The window of this small indoor screen has no pane, so dust could creep past the screen's edge into the case. A soft part between screen and case has to keep it out.
- Screen module: face 31.5 x 33.7 mm. Its picture is 27.7 mm square, centred 1.4 mm above the module's middle. From 0.7 to 3.2 mm above the lower edge the glass is stepped back by 0.55 mm, over a width of 30.1 mm; below this step the rim is open over the middle 17.2 mm, for the tail.
- Case: flat inner face with a 29 mm square window, centred on the picture.
- Gap between the two when assembled: about 0.35 mm.
- The module may be pushed with up to 10 N, on its rim only.
- Nothing may cover the picture beyond the tips of its corners, and the strip between picture and window edge should look dark.
- It must stay in the case while the module is laid in.
- 30,000 a year.

A closed frame of black self-adhesive foam, die-cut, seals all round and needs no fitting skill. Its outside is the module's own 31.5 x 33.7 mm, so the ribs or walls that locate the module locate the foam as well.

The opening is 28.2 mm square. That leaves about 0.25 mm along each side of the picture, and 0.4 mm of black shows inside the window's edge. The opening's corners have a 1.5 mm radius, which hides about 0.25 mm at the very tips of the picture's corners. The opening sits 1.4 mm high like the picture, which makes the upper bar the narrowest at 1.35 mm; 0.95 mm of it bears on the case. The lower bar is wider, but has the narrowest seal: only 0.55 mm of it is squeezed, between the window's edge and the step in the glass.

The free thickness is 0.5 mm, of which 0.05 mm is adhesive. In the gap the 0.45 mm of foam is squeezed by 33%, and by 22% in the 0.2 mm next to the window's edge, where it has no adhesive. The case backs 224 mm² of it, but 87 mm² of that lies over the step in the glass and the gap in the rim, where the foam doesn't reach the module. A grade that takes 25 kPa for the 33% pushes with at most 3.4 N over the other 137 mm², below the 10 N allowed.

The adhesive is on the face toward the case, so that the frame stays there. Cut flush with the foam's opening, it would lie bare in the 0.4 mm strip inside the window's edge, catch dust and turn grey. So the adhesive has an opening of its own, 29.4 mm square on the same centre, cut before the foam is laid on it. It ends 0.2 mm behind the window's edge. That leaves 0.75 mm of adhesive along the upper bar. The model shows the adhesive as the top 0.05 mm of the frame.

The model, in FreeCAD:

```python
"""Display gasket."""

import FreeCAD as App
import Part
from FreeCAD import Vector

EDGE_R = 0.5
WINDOW_UP = 1.4
GASKET_WINDOW, GASKET_WINDOW_R = 28.2, 1.5  # the black border round the active area
ADHESIVE_WINDOW, ADHESIVE_THICK = 29.4, 0.05  # the adhesive ends behind the edge of the case's window
DISPLAY_W = 31.5
DISPLAY_H = 33.7
DISPLAY_GASKET_THICK = 0.5  # with the adhesive
thick = DISPLAY_GASKET_THICK


def rounded_box(width, height, radius, y=0):
    """A plate centred on (0, y), with its upright edges rounded."""
    box = Part.makeBox(width, height, thick, Vector(-width / 2, y - height / 2, 0))
    return box.makeFillet(radius, [e for e in box.Edges if e.BoundBox.ZLength > thick / 2])


frame = rounded_box(DISPLAY_W, DISPLAY_H, EDGE_R)
frame = frame.cut(rounded_box(GASKET_WINDOW, GASKET_WINDOW, GASKET_WINDOW_R, WINDOW_UP))
# The adhesive's own opening, on the face toward the case
frame = frame.cut(
    Part.makeBox(
        ADHESIVE_WINDOW,
        ADHESIVE_WINDOW,
        ADHESIVE_THICK,
        Vector(-ADHESIVE_WINDOW / 2, WINDOW_UP - ADHESIVE_WINDOW / 2, thick - ADHESIVE_THICK),
    )
)

result = frame.removeSplitter()
Part.show(result)
```
